An antenna mast on a small survey boat needs a foot. The mast is a stainless tube, 21.3 mm across, standing on the plastic deck. The only fixing nearby is a 1/4-20 screw 53 mm ahead of the mast's axis, which also holds down a 2.5 mm aluminium flange.

Measured from that screw: the flange runs back 10 mm and then stops, leaving bare deck 2.5 mm lower. Ahead, a rail wall rises at 16 mm, and its bend takes up the last 2.5 mm of the flat.

Branches push the antenna aft with 60 N, 235 mm above the deck. Salt water is possible. 600 a year; no press dies.

With a single screw, the foot has to work as a lever. The tube passes through it and heels on the deck, so a push aft pulls up on the screw with 60 × 235 / 53 = 266 N.

The plate bends most at the front of the tube, 42 mm from the screw: 11.3 N m. At 46 mm wide and 5 mm thick the section modulus is 192 mm³, which gives 59 MPa. A 3 mm plate would reach 163 MPa of a yield near 205, too close for a load as vague as a branch.

I choose 316 stainless because it welds to the mast and stands salt. It is laser-cut flat, 82.5 mm long. The front edge stops 13.5 mm ahead of the screw, where the rail's bend begins. That short toe makes the foot weaker against a forward push, which I accept. The mast hole is 21.5 mm, a close fit for welding. There is a second 7 mm hole between mast and screw.

The model, in build123d:

```python
"""Mast foot.

The origin is on the mast's axis at the foot's underside, with x forward and z up; the screw is at x = 53.
The constants in x are places along the boat from its own zero, and the screw lies SCREW_X aft of that.
"""

from build123d import *

SCREW_X = 127
CLEAR_D = 7
MAST_X = -180
MAST_HOLE = 21.5  # the tube passes through its foot and stands on the deck, as a heel
MAST_FOOT_X, MAST_FOOT_W, SPARE_HOLE_X = (-196, -113.5), 46, -160
MAST_FOOT_T = 5


def plan(corners):
    """A face from corners (x, y, radius)."""
    with BuildSketch() as outline:
        Polygon(*[c[:2] for c in corners], align=None)
        for x, y, radius in corners:
            if radius:
                fillet(outline.vertices().sort_by_distance((x, y, 0))[0], radius)
    return outline.sketch


def mast_foot_edge():
    (aft, fore), y = (x - MAST_X for x in MAST_FOOT_X), MAST_FOOT_W / 2
    return [(aft, -y, 4), (fore, -y, 2), (fore, y, 2), (aft, y, 4)]


outline = plan(mast_foot_edge())
with BuildPart() as foot:
    extrude(outline, amount=MAST_FOOT_T)
    Hole(MAST_HOLE / 2)
    with Locations((-SCREW_X - MAST_X, 0), (SPARE_HOLE_X - MAST_X, 0)):
        Hole(CLEAR_D / 2)

result = foot.part
```
